The fingertip's body in a powered hand. Datum: middle joint's pin; y to the palm, z toward the tip (mm).
- It straddles the first segment, whose joint bush is 12.8 wide and whose nose ends at z 8.5 (finger straight), and bends 98° round it.
- Joint pin: 2 × 16, at the datum. Cord pin: 2.5 × 16, at y 2.3, z 4.3; the cord pulls it with up to 210 N.
- Two stainless plates, 0.8 thick, are pressed on both pins and get bonded to the segment, one each side.
- Return spring, 3.4 across: from the first segment at y -2.2, z 7.1 (finger straight) to a 1.5 mm pin at y -0.6, z 27. It swings as the joint bends.
- Rubber pad: starts at y -3.5, z 15, 11.4 across, leaning 20° to the palm. Its socket is 9.06 wide at the mouth, 8.26 at the end, 16.8 deep.
- Grip force on the pad: up to 32 N.
- Dry rooms; 600 a year.

The loads at the joint are too high for thin plastic to hold for years, but the shape suits printing. So the body is sintered PA12, and the steel plates carry the pins. The holes in the nylon are 0.3 mm wider than the pins, so all 210 N bear on steel: 210 / (2 × 0.8 × 2 mm) = 66 MPa.

Two ears, 16.4 mm over their outsides and 13.2 mm apart, leave 0.2 mm beside each end of the bush. Each is 1.6 mm thick, and the plate lies in a pocket half that deep, 0.1 mm larger all round for the adhesive. Wells 0.2 mm deep bring the outsides level with the ends of the joint pin.

The neck runs smoothly out to the pad's outside, 11.4 mm wide, and steps in by 1.2 mm all round to a peg for the pad, 9 mm wide at its root, which leaves 0.03 mm for glue. The spring needs more than a straight hole, since it swings: its 3.8 mm tunnel fans out toward the joint and opens on the back. I print the part on its side, so that the cross holes come out round.

The part in build123d (millimetres):

```python
"""Outer segment."""

import math
from bisect import bisect
from itertools import accumulate
from build123d import *

ADD, CUT, KEEP = Mode.ADD, Mode.SUBTRACT, Mode.INTERSECT
X = Vector(1, 0, 0)
Y = Vector(0, 1, 0)
PIN_L = 16
JOINT_PIN_D = 2
SMALL_PIN_D = 1.5
KNURL = 0.05
SMALL_HOLE_D = SMALL_PIN_D - KNURL
ANCHOR = (2.3, 4.3)
ANCHOR_D = 2.5
SPRING_ROOT = (-2.2, 7.1)
SPRING_END = (-0.6, 27)
SPRING_SLOT = 3.8
SPRING_DEEPEST = 58  # the bend at which the spring lies furthest back in the outer segment
EAR_GAP, EAR_W, EAR_ROOT_R, EAR_DISCS = 13.2, 16.4, 3.6, [(-3.4, 1.4, 5.6), (0, 0, 3.8), (2, 4.5, 3.4), (-3.5, 7, 6.1)]
EAR_PLATE_T, EAR_PLATE_PLAY, EAR_PLATE_DISCS = 0.8, 0.1, [(-3.6, 1.6, 4.2), (0, 0, 2.6), (*ANCHOR, 2.4), (-0.5, 7, 1.6), (-6.2, 7, 1.6)]
PIN_WELL_D, PIN_WELL = 4.6, (EAR_W - PIN_L) / 2
PHALANX = [(8.9, 15.8, -9.8, 3), (10.5, 15, -9.7, 2.9), (12, 13, -9.4, 2.6)]  # z, width, back, palm
FINGER_BEND = (-3.5, 15, 20)
PAD_D = 11.4
PAD_TIP_D = 10.6
PAD_L = 18
PAD_END_R = 2.4
PAD_WALL = 1.2
PAD_DIMPLE = (1, 0.3)


def sin(a):
    return math.sin(math.radians(a))


def cos(a):
    return math.cos(math.radians(a))


def along(at, way):
    """A place at `at` whose z points along `way`."""
    return Plane(Vector(at), z_dir=Vector(way)).location


def turned(profile):
    """The solid that an outline of (radius, z) gives about z."""
    return Solid.revolve(Face(Wire.make_polygon([(r, 0, z) for r, z in profile])), 360, Axis.Z)


def hole(at, way, d, depth, mouth=0, point=False):
    """A hole from `at` along `way`; mouth: the width of its 45 degree lead-in; point: it ends in a drill's cone."""
    r = d / 2
    rim = [(r + mouth, 0), (r, mouth)] if mouth else [(r, 0)]
    add(along(at, way) * turned([(0, 0), *rim, (r, depth), (0, depth + 0.6 * r * point)]), mode=CUT)


def slab(xs, ys, zs, mode=ADD):
    """A box between these bounds."""
    add(Solid.make_box(*(abs(b - a) for a, b in (xs, ys, zs)), Plane((min(xs), min(ys), min(zs)))), mode=mode)


def hull(discs):
    """The face round discs (x, y, radius), listed anticlockwise; a radius of 0 is a corner."""
    ends = []
    for (x0, y0, r0), (x1, y1, r1) in zip(discs, discs[1:] + discs[:1]):
        out = math.atan2(y1 - y0, x1 - x0) - math.acos((r0 - r1) / math.hypot(x1 - x0, y1 - y0))
        ends.append(out)
    on = lambda disc, a: Vector(disc[0] + disc[2] * math.cos(a), disc[1] + disc[2] * math.sin(a))
    edges = []
    for k, disc in enumerate(discs):
        a, b = ends[k - 1], ends[k]
        if disc[2]:
            edges.append(Edge.make_three_point_arc(on(disc, a), on(disc, a + (b - a) % math.tau / 2), on(disc, b)))
        edges.append(Edge.make_line(on(disc, b), on(discs[(k + 1) % len(discs)], b)))
    return Face(Wire(edges))


def panel(width, height, r):
    """A rectangle with round corners."""
    x, y = width / 2 - r, height / 2 - r
    return hull([(x, -y, r), (x, y, r), (-x, y, r), (-x, -y, r)])


def across(face, x0, x1, mode=ADD):
    """A side view (y, z) drawn across x."""
    extrude(Plane.YZ.offset(x0) * face, x1 - x0, dir=X, mode=mode)


def through(face, y0, y1, mode=ADD):
    """A front view (x, z) drawn along y."""
    extrude(Plane.XZ.offset(-y0) * face, y1 - y0, dir=Y, mode=mode)


def oval(z, x0, x1, y0, y1, n, fall, mid):
    """A section at height z, widest at y = mid; n: 2 an ellipse, 4 nearly square; it falls by so much along x."""
    x, half, edges = (x0 + x1) / 2, (x1 - x0) / 2, []
    for deep in (y0 - mid, y1 - mid):
        flat = [(x + half * math.copysign(abs(cos(a)) ** (2 / n), cos(a)), mid + deep * (sin(a) ** (2 / n) if 0 < a < 180 else 0)) for a in (k / 2 for k in range(361))]
        fine = [Vector(u, v, z - fall * u) for u, v in flat]
        run = [0, *accumulate((b - a).length for a, b in zip(fine, fine[1:]))]
        spots = [(bisect(run, s := run[-1] * k / 12) - 1, s) for k in range(1, 12)]
        points = [fine[0], *(fine[i] + (fine[i + 1] - fine[i]) * ((s - run[i]) / (run[i + 1] - run[i])) for i, s in spots), fine[-1]]
        ways = [Y * math.copysign(run[-1] / 12, deep) * way for way in (1, -1)]
        edges.append(Edge.make_spline(points, ways, parameters=list(range(13)), scale=False))
    return Wire(edges)


EAR_PINS = [((0, 0), JOINT_PIN_D), (ANCHOR, ANCHOR_D)]


def ear_plate_outline(grow=0):
    return hull([(y, z, r + grow) for y, z, r in EAR_PLATE_DISCS])


def pad_place(bend):
    return Pos(0, *bend[:2]) * Rot(-bend[2], 0, 0)


def thimble(inset):
    """The fingertip, or with an inset the peg under its pad."""
    with BuildPart() as part:
        Cone(PAD_D / 2 - inset, PAD_TIP_D / 2 - inset, PAD_L - inset, align=(Align.CENTER, Align.CENTER, Align.MIN))
        fillet(part.edges().group_by(Axis.Z)[-1], PAD_END_R - inset)
        if not inset:
            add(turned([(0, PAD_L - PAD_DIMPLE[1]), (PAD_DIMPLE[0], PAD_L), (0, PAD_L)]), mode=CUT)
    return part.part


def phalanx(bend, rows, fullness, discs, root_r):
    """The body of an outer segment, from the pin of its joint: two ears that wrap the first segment's nose, the neck and the pad's peg."""
    with BuildPart() as part:
        sections = [oval(z, -w / 2, w / 2, y0, y1, fullness - 0.6 * k, 0, bend[0]) for k, (z, w, y0, y1) in enumerate(rows)]
        add(Solid.make_loft([*sections, pad_place(bend) * oval(0, -PAD_D / 2, PAD_D / 2, -PAD_D / 2, PAD_D / 2, 2, 0, 0)]))
        add(pad_place(bend) * thimble(PAD_WALL))
        with BuildPart() as ears:
            across(hull(discs), -EAR_W / 2, EAR_W / 2)
            fillet(ears.edges().group_by(Axis.X)[0] + ears.edges().group_by(Axis.X)[-1], 1)
            through(Face(Wire.make_polygon([(-9, -9), (9, -9), (9, 8), (6, 13), (-6, 13), (-9, 8)])), -20, 20, KEEP)
            through(Pos(0, rows[0][0] + 0.1 - EAR_W) * panel(EAR_GAP, 2 * EAR_W, root_r), -20, 20, CUT)
        for side in (-1, 1):
            hole((side * EAR_W / 2, 0, 0), X * -side, PIN_WELL_D, PIN_WELL)
    return part.part


with BuildPart() as part:
    add(phalanx(FINGER_BEND, PHALANX, 3.6, EAR_DISCS, EAR_ROOT_R))
    across(ear_plate_outline(EAR_PLATE_PLAY), -EAR_GAP / 2 - EAR_PLATE_T, EAR_GAP / 2 + EAR_PLATE_T, CUT)
    # The spring's tunnel fans out over all that the spring sweeps, and shows as a slot on the back
    end, roots = Vector(0, *SPRING_END), [Vector(0, *SPRING_ROOT).rotate(Axis.X, angle) for angle in (0, SPRING_DEEPEST)]
    for root in roots:
        way = (root - end).normalized()
        hole(end - way * SPRING_SLOT / 2, way, SPRING_SLOT, SPRING_END[1])
    across(Face(Wire.make_polygon([(at.Y, at.Z) for at in (end, *roots[::-1])])), -SPRING_SLOT / 2, SPRING_SLOT / 2, CUT)
    slab((-SPRING_SLOT / 2, SPRING_SLOT / 2), (-12, -4), (8, 13.5), CUT)
    for at, d in [*((at, d + 0.3) for at, d in EAR_PINS), (SPRING_END, SMALL_HOLE_D)]:
        hole((-EAR_W, *at), X, d, 2 * EAR_W)

result = part.part
```
